Before anyone uses the emergency lid release of this centrifuge, they must be able to see whether the rotor has stopped. Design the window for the lid's highest part, directly over the spindle. The lid is a plastic shell 3 mm thick there, with a round hole 24 mm across at the top and 24.2 mm at the bottom, in a flat seat 30.6 mm across. The view continues through a 14 mm eye in the steel below. The window has to close the hole against splashes and survive wiping with water and 70% ethanol and the odd knock. Annual need: 2,000.

A knock would chip glass, so the window is clear polycarbonate. It is round and small, and a simple two-plate moulding gives it polished faces and a locating rim in one shot.

The disc is 30 mm across and 2 mm thick, which leaves 0.3 mm round it in the seat. It overlaps the hole by 3 mm all round, enough land for a bead of glue that also seals. The upper edge is rounded by 0.8 mm so that a cloth passes over it.

Below the disc a thin ring reaches 3 mm into the hole, as deep as the shell is thick. It centres the window with 0.1 mm of play at the top while the glue sets. The ring is only about 1.4 mm thick and hollow inside, so the view stays clear and there is no thick plug to sink and distort it.

The part in CadQuery (millimetres):

```python
"""Sight glass."""

import cadquery as cq

WALL = 3
GLASS_D = 30
GLASS_HOLE = 24

r = GLASS_HOLE / 2 - 0.1

# A section (r, z) revolved about z.
result = (
    cq.Workplane("XZ")
    .polyline(
        [
            (0, 0),
            (r - 1.5, 0),
            (r - 1.4, -WALL),
            (r - 0.1, -WALL),
            (r, 0),
            (GLASS_D / 2, 0),
            (GLASS_D / 2 - 0.1, 2),
            (0, 2),
        ]
    )
    .close()
    .revolve(360, (0, 0, 0), (0, 1, 0))
)

# The root of the collar inside, and the rim of the glass
result = result.edges(cq.selectors.RadiusNthSelector(0)).fillet(0.5)
result = result.faces(">Z").edges().fillet(0.8)
```
